A 1000 mm disc that feeds bottles turns on a vertical 25 mm shaft, and this part joins the two; 12 are made a year. The shaft has a 32 mm collar as a seat, a 6 mm cross hole for a spring pin 16 mm above it, and ends 56 mm above it, level with the disc's top. The disc is a stack 11 mm thick whose underside must lie 45 mm above the collar, with a 40 mm centre hole and four 9 mm holes at 45° on a 76 mm circle for M8 screws from above; it weighs 29 kg, is driven with up to 90 N m, and a hand may press on its rim with 100 N.

The disc magnifies any error of the hub about ten times at its rim, so the hub is turned from 6061-T6 with bore, top face and pilot cut in one chucking.

A 98 mm flange, 12 mm thick, carries the disc and holds the M8 threads over its full depth. The 39.8 mm pilot centres the stack and ends level with its top. Below the flange a 50 mm boss runs down to the collar. With the pilot, the bore is 56 mm long, which steadies the disc against the 50 N m of a hand on its rim.

The pin passes right through the boss. At 90 N m each side of the boss takes 90 / 0.0375 = 2400 N on 12.5 × 6 mm, or 32 MPa, which this alloy bears.

CAD program (FreeCAD, mm):

```python
"""Table hub. Bore, face and pilot are turned in one chucking, so that the disc runs true."""

import math
import FreeCAD as App
import Part
from FreeCAD import Vector

DISC_T = 3
BACKING_T = 8
HUB_D, HUB_T, HUB_L, HUB_BOSS, HUB_PILOT, HUB_PCD, HUB_PIN, HUB_PIN_Z = 98, 12, 45, 50, 40, 76, 6, 16
TABLE_SHAFT_D = 25
LEAD_IN = 0.5
PX = Vector(1, 0, 0)


def polar(r, angle):
    return r * math.cos(math.radians(angle)), r * math.sin(math.radians(angle))


def ring(pcd, count, start=0):
    return [polar(pcd / 2, start + 360 * i / count) for i in range(count)]


bore, pilot, top = TABLE_SHAFT_D / 2, HUB_PILOT / 2 - 0.1, HUB_L + BACKING_T + DISC_T

boss = Part.makeCylinder(HUB_BOSS / 2, HUB_L - HUB_T)
flange = Part.makeCylinder(HUB_D / 2, HUB_T, Vector(0, 0, HUB_L - HUB_T))
spigot = Part.makeCylinder(pilot, top - LEAD_IN - HUB_L, Vector(0, 0, HUB_L))
lead_in = Part.makeCone(pilot, pilot - LEAD_IN, LEAD_IN, Vector(0, 0, top - LEAD_IN))
hub = boss.multiFuse([flange, spigot, lead_in]).removeSplitter()

hub = hub.cut(Part.makeCylinder(bore, top))
for x, y in ring(HUB_PCD, 4, 45):
    hub = hub.cut(Part.makeCylinder(8 / 2, HUB_T, Vector(x, y, HUB_L - HUB_T)))
hub = hub.cut(Part.makeCylinder(HUB_PIN / 2, HUB_D, Vector(-HUB_D / 2, 0, HUB_PIN_Z), PX))

result = hub
Part.show(result)
```
